- Holds a rubber buffer that stops a robot's reach axis when it overruns. There is one at each end of the travel, so 300 a year.
- It stands on a flat aluminium plate, over a 9 mm hole that is counterbored from below for an M8 screw. Heights are from the plate.
- Buffer: a polyurethane sleeve, 30 mm outside, 12 mm bore, 16 mm high. It must stay on through repeated hits.
- The striker is a 10 mm steel pin that comes in level, with its axis 31 mm up. The buffer must be centred on it.
- A sensor flag sweeps over the post at 43 mm.
- A turning hub passes 18 mm from the post's axis.
- Load: an estimated 3.3 J, taken in about 5 mm, is 660 N on average and about 1.3 kN at the peak, as rubber stiffens. The drive may still push with 50 N m at a radius of 66 mm, which is 758 N all through the stroke, so the rubber gives further than 5 mm. If its force rose evenly, by 264 N per mm, it would stop the pin after 8.6 mm, at 2.3 kN. The sleeve's wall is only 9 mm, so it stiffens sooner, and the peak is above 2.3 kN.
- Room air.

The hit comes 31 mm above the plate, so the post is mainly a short cantilever.

- **Foot, 25 mm across and 23 mm high.** It lifts the buffer's middle to 31 mm. Tipping over the foot's edge loads the screw with 2,300 × 31/12.5 = 5.7 kN, and with more as the rubber stiffens. A stainless M8 clamps with about 11 kN, which holds the foot down up to 4.4 kN at the buffer. The foot ends 3 mm below the striking pin, so the pin can't hit it as the rubber gives.
- **Neck, 12.5 mm across and 16 mm long.** The 12 mm sleeve grips it. Bending at its root is 2,300 × 8/192 = 96 MPa, and reaches the yield of 304, about 205 MPa, at 4.9 kN.
- **Head, 14.5 mm across and 2 mm thick.** The sleeve is stretched over it and can't climb off, so no glue is needed. The post ends at 41 mm, 2 mm under the flag.
- **M8 thread, 16 mm deep, from below.** The top stays free for changing the buffer.
- **Still open: the peak with the drive pushing.** Press a 10 mm pin into a sleeve on its post, and plot force against stroke. Where the area under the curve reaches 3.3 J plus 758 N times the stroke, the force must be under 4.4 kN.

All its faces are round, so it is turned, grooved and parted from 304 bar, then faced, tapped and passivated.

CAD program (OpenSCAD, mm):

```openscad
// Stop post. The buffer is stretched over its head.

$fn = 96;

PITCH = [[2.5, 0.45], [3, 0.5], [4, 0.7], [5, 0.8], [6, 1], [8, 1.25], [10, 1.5]];
LEAD = 0.5;  // lead-in chamfer
EDGE = 0.4;
STOP_FOOT = 25;
STOP_PIN = 12.5;
STOP_HEAD = 14.5;
STOP_H = 41;
STOP_THREAD_L = 16;
BUFFER_H = 16;
BUFFER_RISE = 23;
eps = 0.01;

// A hole up from z = 0.
module drill(d, depth) {
    translate([0, 0, -eps])
        cylinder(d = d, h = depth + eps);
}

// A blind thread, and its core hole two pitches deeper.
module tap(m, depth) {
    pitch = lookup(m, PITCH);
    drill(m, depth);
    drill(m - pitch, depth + 2 * pitch);
}

neck = BUFFER_RISE + BUFFER_H;

difference() {
    rotate_extrude()
        polygon([
            [0, 0],
            [STOP_FOOT / 2 - EDGE, 0],
            [STOP_FOOT / 2, EDGE],
            [STOP_FOOT / 2, BUFFER_RISE],
            [STOP_PIN / 2, BUFFER_RISE],
            [STOP_PIN / 2, neck],
            [STOP_HEAD / 2, neck],
            [STOP_HEAD / 2, STOP_H - LEAD],
            [STOP_HEAD / 2 - LEAD, STOP_H],
            [0, STOP_H]
        ]);
    tap(8, STOP_THREAD_L);
}
```
